In each of the two cylinders of a pipe welder, the piston stands still and the pressure tube travels over it, 130 mm at 16.6 mm/s; 800 tubes are needed a year. The piston is 22 mm long with a seal for a 50 H8 bore, and it stops against the gland spigots that enter both ends of the tube, each 49.96 mm in diameter and 9 mm long, with an O-ring of 51 mm free outside diameter centred 4.5 mm from the gland's shoulder. The shoulders bear on the tube's ends and are flat out to 64 mm diameter, four 8 mm tie rods on a 57 mm square leave 72 mm clear round the axis, and the oil reaches 140 bar at work and 210 bar in the proof test, outdoors in rain and mud.

Length comes first: 130 mm of travel, a 22 mm piston and two 9 mm spigots add up to 170 mm. The part is a plain S355 tube, sawn, turned at the ends, honed to 50 mm for the piston seal, and chromed on the outside against rust. The bore is plugged in the chrome bath, since 0.02 mm of chrome on its wall would take up the 0.04 mm of play that the spigots have; the oil keeps it from rusting.

The wall is 5 mm. At 140 bar that gives 14·50/(2·5) = 70 N/mm², and 105 N/mm² in the proof test, against a yield of 355. The 60 mm outside diameter keeps the ends on the flat part of the gland shoulders and stays 6.3 mm clear of the tie rods.

Each end of the bore opens to 51.4 mm over a length of 2 mm. The O-ring stands out to 51 mm, so it meets a slope and not a sharp edge. The slope ends before the O-ring's seat, which therefore lies on the full bore. Both ends are alike, so the tube can go in either way round.

CAD program (CadQuery, mm):

```python
"""Barrel."""

import cadquery as cq

CLAMP_X = (-365, -73, 159, 379)  # the first two travel
EDGE = 0.5
LEAD_IN, LEAD_IN_L = 0.7, 2  # where a seal or a press fit enters
EAR_W = 46
BARREL_D = 60
BARREL_BORE = 50  # H8
GLAND_L = 38
GLAND_X = (CLAMP_X[0] + EAR_W / 2, CLAMP_X[1] - EAR_W / 2)
BARREL_L = GLAND_X[1] - GLAND_X[0] - 2 * GLAND_L


def half_section(*points):
    """Radius and height of a turned shape, to revolve about z."""
    return cq.Workplane("XZ").polyline(points).close()


r, bore, end = BARREL_D / 2, BARREL_BORE / 2, BARREL_L / 2
barrel = (
    half_section((bore, 0), (r, 0), (r, end - EDGE), (r - EDGE, end), (bore + LEAD_IN, end), (bore, end - LEAD_IN_L))
    .revolve(360, (0, 0, 0), (0, 1, 0))
    .mirror("XY", union=True)
)

result = barrel
```
